Four posts carry a control panel above the drives in a robot's forearm. Each stands on a machined boss with an M5 thread 10 mm deep. The panel's underside is 163.1 mm above that boss, and an M4 screw comes down through the panel into each post.

Panel, fittings and their share of the cable conduit weigh about 1 kg. The arm's swing accelerates them at up to 25 m/s² sideways. Cables are tied to one of the posts.

Beside two of the posts a motor plate's edge lies 6 mm from the post's axis. It is already in place when they are screwed in.

The fitter has ordinary spanners. The robot works in dry halls. At 1,000 robots a year we need 4,000 posts.

Hexagon bar gives a spanner grip without any milling, so each post is sawn from it, turned at one end and tapped at the other. Free-cutting steel suits 4,000 small threaded parts a year; zinc protects it.

The bar is 9.525 mm across flats, 11 mm across corners. Its corners sweep a 5.5 mm radius, so the post can be screwed in beside the plate at 6 mm.

The panel's side force is 1 × 25 = 25 N, about 6 N a post. Even if a post stood alone, 6 N × 163 mm would move its top by about 0.2 mm, and stress the 3.8 mm neck of the stud to about 180 MPa.

The M5 stud is 8 mm long and so doesn't bottom in its hole. The neck, 1.6 mm wide, lets the hexagon's end seat flat on the boss. The top has an M4 thread 10 mm deep.

The model, in FreeCAD:

```python
"""Pillar."""

import math
import FreeCAD as App
import Part
from FreeCAD import Vector

PITCH = {3: 0.5, 4: 0.7, 5: 0.8, 6: 1}
LEAD_IN = 0.5
SHEET = 1.9
PANEL_Z = 461
PILLAR_Z = 296
PILLAR_AF = 9.525
PILLAR_STUD = 8
PILLAR_H = PANEL_Z - SHEET - PILLAR_Z


def tapped(m, mouth, end):
    """A blind thread; its core hole goes three pitches deeper."""
    core, deep = (m - PITCH[m]) / 2, end - 3 * PITCH[m]
    thread = Part.makeCylinder(m / 2, mouth - end, Vector(0, 0, end))
    return thread.fuse(Part.makeCylinder(core, mouth - deep, Vector(0, 0, deep)))


def hexagon(flats, z0, z1):
    r = flats / 2 / math.cos(math.pi / 6)
    points = [Vector(r * math.cos(math.radians(a)), r * math.sin(math.radians(a)), z0) for a in range(0, 360, 60)]
    return Part.Face(Part.makePolygon(points + points[:1])).extrude(Vector(0, 0, z1 - z0))


PILLAR_RELIEF = (3.8, 1.6)

neck, wide = PILLAR_RELIEF
pillar = hexagon(PILLAR_AF, 0, PILLAR_H)
pillar = pillar.multiFuse([
    Part.makeCylinder(neck / 2, wide, Vector(0, 0, -wide)),
    Part.makeCylinder(2.5, PILLAR_STUD - LEAD_IN - wide, Vector(0, 0, LEAD_IN - PILLAR_STUD)),
    Part.makeCone(2.5 - LEAD_IN, 2.5, LEAD_IN, Vector(0, 0, -PILLAR_STUD)),
])
pillar = pillar.cut(tapped(4, PILLAR_H, PILLAR_H - 10)).removeSplitter()

result = pillar
Part.show(result)
```
